We need 3,300 a year of the moving half of a robot's servo joint, which straddles the servo and passes its motion to the next limb. Measured along the shaft (z), the servo's boss ends at 19.5 mm and its 4.8 mm spline at 22.8; a horn lies on the part at z = 21, with a 6.9 mm hub down to z = 20, tight 2.28 mm pegs at x = 6.5 and 12, and 2 mm pins at x = 12, y = ±4, while on the far side a 2.2 mm pivot pin runs on the axis and the servo's cradle has its back at z = −12 with a rim to −12.8. Other links meet the part at x = 22.5 and z = −15 on 8 mm squares of 2 mm pins, whose heads stand 1.3 mm high; it must slide on sideways with the servo already in place, and take 0.177 N m about the shaft and across it, with 4.4 N along x at z = 0.

The main difficulty is getting past the spline, which stands 2.8 mm above the horn leg's underside. So that leg ends in an open fork, 7.4 mm wide, which slides over the shaft and clears the horn's hub by 0.25 mm all round.

The part is a 15 mm strip of 1 mm aluminium 5052-H32, stamped in a progressive die, 36 mm across its legs. Its corners are 45° shoulders of 5.5 mm, each stiffened by two pressed ribs.

The pivot leg's inner face is at z = −14. That leaves 2 mm to the cradle, enough for 1.3 mm pin heads. A collar drawn 0.8 mm inwards closes the gap at the pivot to 0.4 mm of end play.

The horn's pegs press into 2.2 mm holes and bring 0.177 / 0.0055 = 32 N each, about 15 MPa on the sheet. When the pivot leg is the bolted face, its hole row bends most: (177 + 4.4 × 14.5) / (10.6 × 1² / 6) = 136 MPa, below the yield of about 160.

The model, in CadQuery:

```python
"""Yoke."""

import math
import cadquery as cq

SHEET, BEND_R = 1, 1
WIDTH, END_R = 15, 3  # the strip, and the corners of its pivot end
GRID, HOLE, PIVOT_HOLE = 8, 2.2, 2.4
HALF = GRID / 2
SQUARE = [(u, v) for u in (-HALF, HALF) for v in (-HALF, HALF)]
SHOULDER = 5.5  # each 45 degree corner, along x and along z
RIB_L, RIB_W, RIB_R, RIB_H, RIB_PITCH = 2.8, 1, 0.4, 0.5, 5  # top of a pressed rib
YOKE_WEB, YOKE_IDLER, YOKE_HORN = 22.5, 15, 21  # outside faces
FORK_W, FORK_END, FORK_R = 7.4, -1.5, 1
HORN_ROW = 12  # the horn's two pins and its outer peg
HORN_PINS = [(HORN_ROW, s * HALF) for s in (-1, 1)]
HORN_PEGS = [(6.5, 0), (HORN_ROW, 0)]
COLLAR_H = 0.8  # cradle and yoke meet at the idler with a drawn collar each; 0.4 of end play takes up the bends


def strip(plane, *corners):
    """The section of a bent strip. The corners run along its outside, with the metal on their left."""
    points = [cq.Vector(*corner) for corner in corners]
    section = cq.Workplane(plane).moveTo(*corners[0])
    inside = []
    for before, corner, after in zip(points, points[1:], points[2:]):
        into, out = (corner - before).normalized(), (after - corner).normalized()
        setback = (BEND_R + SHEET) * math.tan(into.getAngle(out) / 2)
        a, b = corner - into * setback, corner + out * setback
        section = section.lineTo(a.x, a.y).tangentArcPoint((b.x, b.y), relative=False)
        inside.append((a + cq.Vector(-into.y, into.x) * SHEET, b + cq.Vector(-out.y, out.x) * SHEET))

    first, last = (points[1] - points[0]).normalized(), (points[-1] - points[-2]).normalized()
    section = section.lineTo(*corners[-1])
    section = section.lineTo(points[-1].x - last.y * SHEET, points[-1].y + last.x * SHEET)
    for a, b in reversed(inside):
        section = section.lineTo(b.x, b.y).tangentArcPoint((a.x, a.y), relative=False)
    return section.lineTo(points[0].x - first.y * SHEET, points[0].y + first.x * SHEET).close()


def pierce(body, plane, spots, d=HOLE):
    """Holes through the sheet that has one face on the workplane."""
    return body.cut(plane.pushPoints(spots).circle(d / 2).extrude(SHEET + 0.1, both=True))


def emboss(body, plane, length, width, radius, height):
    """A form with 45 degree walls, pressed up through the sheet that lies on the plane."""
    base = (
        cq.Sketch()
        .rect(length + 2 * height, width + 2 * height)
        .vertices()
        .fillet(radius + height)
    )
    form = cq.Workplane(plane).placeSketch(base).extrude(height, taper=45)
    return body.union(form.translate(plane.zDir * SHEET)).cut(form)


def ribs(body, a, b):
    """Two stiffening ribs in the slant of a strip that runs from corner a to corner b."""
    start, end = cq.Vector(a[0], 0, a[1]), cq.Vector(b[0], 0, b[1])
    along = (end - start).normalized()
    across = cq.Vector(0, -1, 0)
    for side in (-1, 1):
        middle = (start + end) * 0.5 + across * (side * RIB_PITCH / 2)
        plane = cq.Plane(middle, along, across.cross(along))
        body = emboss(body, plane, RIB_L, RIB_W, RIB_R, RIB_H)
    return body


knee = YOKE_WEB - SHOULDER
corners = [(-WIDTH / 2, -YOKE_IDLER), (knee, -YOKE_IDLER), (YOKE_WEB, SHOULDER - YOKE_IDLER), (YOKE_WEB, YOKE_HORN - SHOULDER), (knee, YOKE_HORN), (FORK_END, YOKE_HORN)]
idler = cq.Workplane("XY", origin=(0, 0, -YOKE_IDLER))
web = cq.Workplane("YZ", origin=(YOKE_WEB, 0, 0))
horn = cq.Workplane("XY", origin=(0, 0, YOKE_HORN))

yoke = strip("XZ", *corners).extrude(WIDTH / 2, both=True)
yoke = yoke.edges("|Z").edges("<X").fillet(END_R)
yoke = yoke.edges("|Z").edges(">Z").fillet(FORK_R)

# the fork slides over the shaft and clears the horn's hub
yoke = yoke.cut(horn.center(-HALF, 0).slot2D(2 * HALF + FORK_W, FORK_W).extrude(-SHEET))

# a hole whose rim is drawn up from the sheet's face
rim = idler.workplane(offset=SHEET)
yoke = yoke.union(rim.circle((PIVOT_HOLE + SHEET) / 2).extrude(COLLAR_H))
yoke = pierce(yoke, rim, [(0, 0)], PIVOT_HOLE)
yoke = pierce(yoke, idler, SQUARE + HORN_PINS)

# the kit's standard face: four rivet holes on the grid, and one in the middle
yoke = pierce(yoke, web, SQUARE)
yoke = pierce(yoke, web, [(0, 0)], PIVOT_HOLE)

yoke = pierce(yoke, horn, HORN_PINS + HORN_PEGS)
yoke = ribs(yoke, *corners[1:3])
yoke = ribs(yoke, *corners[3:5])

result = yoke
```
